A belt conveyor's drive roller turns in two bearings, one at the end of each side rail. This part carries the bearing on the drive side, where the shaft goes on to a pulley.

Datum: the roller's axis, and the plane of the rail's inner face.
- The rail is 30 thick and 70 high, centred on the axis, and ends 35 before it. Its inner face has slots for M6 nuts 18 above and below the axis.
- Bearing 6003 (17 × 35 × 10) lies from 0 to 10 outward of the plane. Its outer ring stands still, must slide in by hand and be stopped on the outer side.
- The shaft continues outward at 17, then 16 diameter.
- The roller's end face is 6 inward of the plane; a guard stands 40 outward.
- Load: about 0.7 kN, mostly toward the rail.
- Screws must not show from outside.
- 12 a year.

The load pushes toward the rail, so the block butts squarely on the rail's end and the screws only have to hold it in place. It is as thick and high as the rail, with a round nose of 35 radius about the axis.

To hide the screws, a tongue 5 thick laps the rail's inner face and takes four M6 from inside. That leaves 1 mm to the roller.

The 35 mm seat runs through the tongue to a floor 10 mm beyond the plane, which stops the outer ring. It is bored to H7 (0 to +0.025), measured after anodising, so that the ring slides in by hand. A relief of 30 diameter and 3 deep behind it keeps the floor off the inner ring. A 20 mm hole lets the shaft through, and a 0.8 chamfer leads the bearing in.

It is milled from 6061-T6 and anodised. With 17.5 mm of metal round the bearing, strength is no issue. A casting would need a pattern and the same bore machined afterwards, which 12 a year do not repay.

The part in OpenSCAD (millimetres):

```openscad
// Far head block. It slides over its bearing by hand; the drive shaft passes through.

$fn = 96;

GRID = 30;
LENGTH = 1500;
RAIL_H = 70;
RAIL_X1 = 680;
RAIL_SLOT = 18;
NOSE_X = (LENGTH - RAIL_H) / 2;
TONGUE_T = 5;
TONGUE_H = 56;
TONGUE_L = 50;
TONGUE_HOLES = [13, 38];
BEARING_D = 35;
BEARING_W = 10;
BEARING_RELIEF = 30;
BEARING_ROOM = 3;
SHAFT_D = 20;
CLEAR_M6 = 6.6;
LEAD_IN = 0.8;
eps = 0.01;


// A round nose about the origin, with straight sides that run to x = end.
module outline(high, end) {
    circle(d = high);
    translate([min(end, 0), -high / 2])
        square([abs(end), high]);
}


module bore(d, from, to) {
    translate([0, 0, from])
        cylinder(d = d, h = to - from);
}


// A round nose about the origin that butts on the rail at x = rail_end, with a tongue that laps the rail's inner face, z = 0.
module end_block(rail_end) {
    way = rail_end > 0 ? 1 : -1;
    difference() {
        union() {
            linear_extrude(GRID)
                outline(RAIL_H, rail_end);
            translate([0, 0, -TONGUE_T])
                linear_extrude(TONGUE_T)
                    outline(TONGUE_H, rail_end + way * TONGUE_L);
        }
        for (x = TONGUE_HOLES, y = [-RAIL_SLOT, RAIL_SLOT])
            translate([rail_end + way * x, y, 0])
                bore(CLEAR_M6, -TONGUE_T - eps, eps);
    }
}


module head_block(deep) {
    difference() {
        end_block(RAIL_X1 - NOSE_X);
        bore(BEARING_D, -TONGUE_T - eps, deep);  // housing seat 6003
        translate([0, 0, -TONGUE_T - eps])
            cylinder(r1 = BEARING_D / 2 + LEAD_IN + eps, r2 = BEARING_D / 2, h = LEAD_IN + eps);
        bore(BEARING_RELIEF, deep - eps, deep + BEARING_ROOM);
    }
}


// The bore axis lies along y.
rotate([-90, 0, 0])
    difference() {
        head_block(BEARING_W);
        bore(SHAFT_D, 0, GRID + eps);
    }
```
